Design the piston of a disposable 5 mL syringe tip, which a motor-driven dispenser fills once and empties in doses. Heights are from the underside of the barrel's flange, with the piston fully down.

- Gripping end: head 7 mm across and 2.8 high, its top at +14 mm; below it a neck 4.6 across and 3.7 long. Jaws centre the neck if it stands within 1 mm of the axis.
- Polypropylene barrel: 10.9 mm bore, floor at -68 mm, nozzle hole 4.2 mm across at the floor and narrowing slowly.
- Stroke: 56 mm upward. The dispenser's frame begins at +7 mm, with an 8.6 mm opening for the piston.
- Tip size must be readable below the neck by a reflective sensor 1 mm outside a 7 mm circle.
- Push on the head: up to 34 N. Pull: 9.3 N of vacuum plus seal friction.
- Touches water, ethanol and bleach.
- 10,000 a year, each thrown away after use.

HDPE withstands water, ethanol and bleach, and is soft enough to seal directly on the polypropylene bore, so one injection moulding needs no separate ring. The lip is 11.05 mm across, a 0.15 mm squeeze. A 3 mm deep cup behind its edge lets it spring, and dosing pressure spreads it outward. The lip's outside is straight over its last 0.6 mm, so a slide drawn off endways can form this sealing edge without a parting line across it.

The shaft is a cross of 1.6 mm ribs, 6.6 mm wide, which avoids a thick core. Over the 82 mm from head to lip it buckles at about π² x 1000 MPa x 40 mm⁴ / 82² = 59 N, somewhat less with the thin stem, against 34 N.

The 10.6 mm guide disc limits the neck's lean to about 0.15 x 77 / 16 = 0.7 mm. At full stroke it stops 2 mm below the frame.

Two 7 mm rings at 5 mm pitch on a 4 mm stem code the size. A spigot 7 mm long fills part of the nozzle, and the face stops 0.4 mm above the floor.

The part in FreeCAD (millimetres):

```python
"""Tip piston, fully down. x runs down toward the nozzle, and x = 0 lies 2 mm below the underside of the barrel's flange."""

import FreeCAD as App
import Part
from FreeCAD import Vector

CARRIAGE_TO = -16
JAW_FACE = -13
BORE = 10.9
BARREL_FLOOR = 66
ROD_END_D, NECK_D, NECK_X, LIP_SQUEEZE, PISTON_FACE = 7, 4.6, (JAW_FACE - 0.2, -9.5), 0.15, BARREL_FLOOR - 0.4
CODE_RINGS = 2
CODE_WIDE = 2
CODE_PITCH = 5
CODE_STEM = 4
GUIDE_X = 49


def rod(d, x0, x1):
    """A round rod of diameter d along x."""
    return Part.makeCylinder(d / 2, x1 - x0, Vector(x0, 0, 0), Vector(1, 0, 0))


def turned(corners):
    """A half section (x, radius), turned about x."""
    points = [Vector(x, radius, 0) for x, radius in corners]
    face = Part.Face(Part.makePolygon(points + points[:1]))
    return face.revolve(Vector(0, 0, 0), Vector(1, 0, 0), 360)


def piston_cup():
    """The hollow that lets the sealing lip spring."""
    return turned([(PISTON_FACE, 1.7), (PISTON_FACE - 3, 1.9), (PISTON_FACE - 3, BORE / 2 - 1.1), (PISTON_FACE, BORE / 2 - 0.75)])


lip, face = (BORE + LIP_SQUEEZE) / 2, PISTON_FACE

# Head with the jaws' groove, and rings on a thin round stem that code the size
head = rod(ROD_END_D, CARRIAGE_TO, NECK_X[0])
for end, radius in ((CARRIAGE_TO, 0.6), (NECK_X[0], 0.3)):
    head = head.makeFillet(radius, [e for e in head.Edges if abs(e.CenterOfMass.x - end) < 0.01])
neck = rod(NECK_D, NECK_X[0], NECK_X[1])
*rings, ribs = [NECK_X[1] + k * CODE_PITCH for k in range(CODE_RINGS + 1)]
stem = rod(CODE_STEM, NECK_X[1], ribs + 2)
code = [rod(ROD_END_D, x, x + CODE_WIDE) for x in rings]

wide, thick, length = ROD_END_D - 0.4, 1.6, face - 4 - ribs
flat_rib = Part.makeBox(length, wide, thick, Vector(ribs, -wide / 2, -thick / 2))
upright_rib = Part.makeBox(length, thick, wide, Vector(ribs, -thick / 2, -wide / 2))

# The guide disc keeps the head near enough to the axis for the jaws' notches
guide = turned([(GUIDE_X, 0), (GUIDE_X + 0.1, BORE / 2 - 0.15), (GUIDE_X + 1.3, BORE / 2 - 0.15), (GUIDE_X + 1.4, 0)])
seal = turned([(face - 4.8, 0), (face - 4.5, lip - 0.5), (face - 0.6, lip), (face, lip), (face, 1.7), (face + 7, 0.7), (face + 7, 0)])

piston = head.multiFuse([neck, stem, *code, flat_rib, upright_rib, guide, seal.cut(piston_cup())])

result = piston.removeSplitter()
Part.show(result)
```
